Floor of a robot's removable mist unit: it carries the liquid tank's pillars and the electronics under them. 500 a year, in disinfectant mist.

Datum: unit centre, y rearward; heights from the tray's underside, in mm.
- Vehicle posts support it at ±149, ±101, with dowels of 10 diameter.
- Pillars, M5, 80 N each: ±128, −66 and ±84, 90.
- Casing, M3: ±60, ±99. Its outline is 318 by 220, and its lower edge is cut away over the bends at the tray's sides.
- Connector: 44 by 18 at 0, 88; M4 at ±32.
- Blower, M4: −92, −86 and −92, −50. Converter, M4: −137, 0 and −73, 0.
- Circuit board centred at −8, −66; holes 111 by 43 apart.
- Overflow pipe: 20 diameter at −110, 47.
- Side plates: inner faces x ±163; M4 at y ±69, height 17.

A flat floor with many holes and two upright edges is a folded sheet. Aluminium 5052 bends well and doesn't rust, and powder coating protects it from the mist.

The thickness is 3 mm. The worst pillar stands 66 mm from its post. Between the pipe's hole and the rear edge, the strip that carries it is 49 mm wide. The stress is 80 × 66 / 73.5 = 72 MPa, which is under half of the 160 MPa at which 5052-H32 yields.

A lip 164 mm long is folded up at each side, to 26 mm above the underside. It meets the side plates and holds their pressed-in M4 nuts, so they can be screwed on from outside. Reliefs at the ends of each lip keep the bend from tearing.

The dowel holes are 10.6 mm, which lets the unit drop on by hand. The connector's cut-out leaves 2 mm all round. The pipe passes through a 28 mm hole without touching. Holes for pressed parts are finished in a drill jig.

The part in build123d (millimetres):

```python
"""Mist tray. x and y start at the unit's centre, z at the ground: the tray's underside is at z = 229.
MIST_POSTS and SOCKET_AT are measured from the vehicle's origin, 52 further forward."""

from build123d import *

HALF = 250  # reach of the cut through both lips
MIST_Y = 52
MIST_D = 220
TRAY_Z, TRAY_T = 229, 3
MIST_Z = TRAY_Z + TRAY_T
MIST_TOP = 848
CHEEK_X = 165
CHEEK_T = 2
TRAY_LIP, TRAY_LIP_L = 26, 164
CHEEK_SCREWS = [(-69, 246), (69, 246)]
PILLARS = [(s * x, y) for x, y in ((128, -66), (84, 90)) for s in (1, -1)]
OVERFLOW_AT = (-110, 47)
PIPE_D = 20
BLOWER_AT = (-92, -68)
CONVERTER_AT, MIST_BOARD_AT = (-105, 0), (-8, -66)
LEDGE_T = 5
LEDGES = [(s * 60, y, z) for y, z in ((99, MIST_Z), (96, MIST_TOP - LEDGE_T)) for s in (1, -1)]
MIST_POSTS = [(s * 149, MIST_Y + y) for y in (-101, 101) for s in (1, -1)]
DOWEL_D = 10
SOCKET_AT = (0, 140)
SOCKET_L = 44
SOCKET_W = 18
SOCKET_PITCH = 64
MIST_BOARD = (120, 52)
BOARD_RIM = 4.5
CLINCH = {4: (5.4, 7.9, 2), 5: (6.4, 8.7, 2), 6: (8.7, 11, 4)}  # self-clinching nuts: shank, body, height
NUT_HOLE = {m: sizes[0] for m, sizes in CLINCH.items()}
SIDES = (1, -1)  # the robot's left, then its right
CUT = Mode.SUBTRACT


def outline(*corners):
    """A face through corners (a, b) or (a, b, radius)."""
    points = [c[:2] for c in corners]
    if sum(p[0] * q[1] - q[0] * p[1] for p, q in zip(points, points[1:] + points[:1])) < 0:
        points.reverse()
    with BuildSketch() as sketch:
        Polygon(*points, align=None)
        for a, b, r in (c for c in corners if len(c) > 2):
            fillet(sketch.vertices().sort_by_distance((a, b, 0))[0], r)
    return sketch.face()


def folded(t, *path):
    """The section of a sheet along its middle line, with an inside radius of one thickness at each bend."""
    points = [Vector(*p) for p in path]
    ways = [(b - a).normalized() for a, b in zip(points, points[1:])]
    left, right = [], []
    for p, a, b in zip(points, ways[:1] + ways, ways + ways[-1:]):
        mitre = Vector(-a.Y - b.Y, a.X + b.X) * (t / 2 / (1 + a.dot(b)))
        turn = a.cross(b).Z
        for side, s in ((left, 1), (right, -1)):
            q = p + mitre * s
            side.append((q.X, q.Y, t if turn * s > 0 else 2 * t) if turn else (q.X, q.Y))
    return outline(*left, *reversed(right))


def corners(at, pitch_x, pitch_y):
    return [(at[0] + a * pitch_x / 2, at[1] + b * pitch_y / 2) for b in SIDES for a in SIDES]


def ends(at, pitch):
    return [(at[0] + s * pitch / 2, at[1]) for s in SIDES]


def board_holes(at, size):
    return corners(at, size[0] - 2 * BOARD_RIM, size[1] - 2 * BOARD_RIM)


def circles(*patterns):
    """Holes, as (diameter, places)."""
    with BuildSketch() as sketch:
        for d, places in patterns:
            with Locations(*[p[:2] for p in places]):
                Circle(d / 2)
    return sketch.sketch


MIST_STANDOFFS = board_holes(MIST_BOARD_AT, MIST_BOARD)
PLUG_AT = (SOCKET_AT[0], SOCKET_AT[1] - MIST_Y)
UNIT_SCREWS = [(BLOWER_AT[0], BLOWER_AT[1] + s * 18) for s in SIDES] + ends(CONVERTER_AT, 64)
CASING_SCREWS, LID_SCREWS = ([(x, -s * y) for s in SIDES for x, y, _ in row] for row in (LEDGES[:2], LEDGES[2:]))

x, z = CHEEK_X - CHEEK_T - TRAY_T / 2, TRAY_Z + TRAY_T / 2
with BuildPart() as tray:
    with BuildSketch(Plane.XY.offset(TRAY_Z)):
        RectangleRounded(2 * x - 2, MIST_D, 4)
        with GridLocations(2 * x, 0, 2, 1):
            Rectangle(16, TRAY_LIP_L + 8, mode=CUT)  # leaves a relief beside each lip
        with Locations(PLUG_AT):
            RectangleRounded(SOCKET_L + 4, SOCKET_W + 4, 3, mode=CUT)
    extrude(amount=TRAY_T)
    for s in SIDES:
        extrude(Plane.XZ * folded(TRAY_T, (s * (x - 12), z), (s * x, z), (s * x, TRAY_Z + TRAY_LIP)), amount=TRAY_LIP_L / 2, both=True)
    holes = circles(
        (DOWEL_D + 0.6, [(a, b - MIST_Y) for a, b in MIST_POSTS]), (5.5, PILLARS), (4.5, UNIT_SCREWS), (3.6, CASING_SCREWS), (4.2, MIST_STANDOFFS),
        (NUT_HOLE[4], ends(PLUG_AT, SOCKET_PITCH)), (PIPE_D + 8, [OVERFLOW_AT]))
    extrude(holes, amount=MIST_Z, mode=CUT)
    extrude(Plane.YZ * circles((NUT_HOLE[4], CHEEK_SCREWS)), amount=HALF, both=True, mode=CUT)

result = tray.part
```
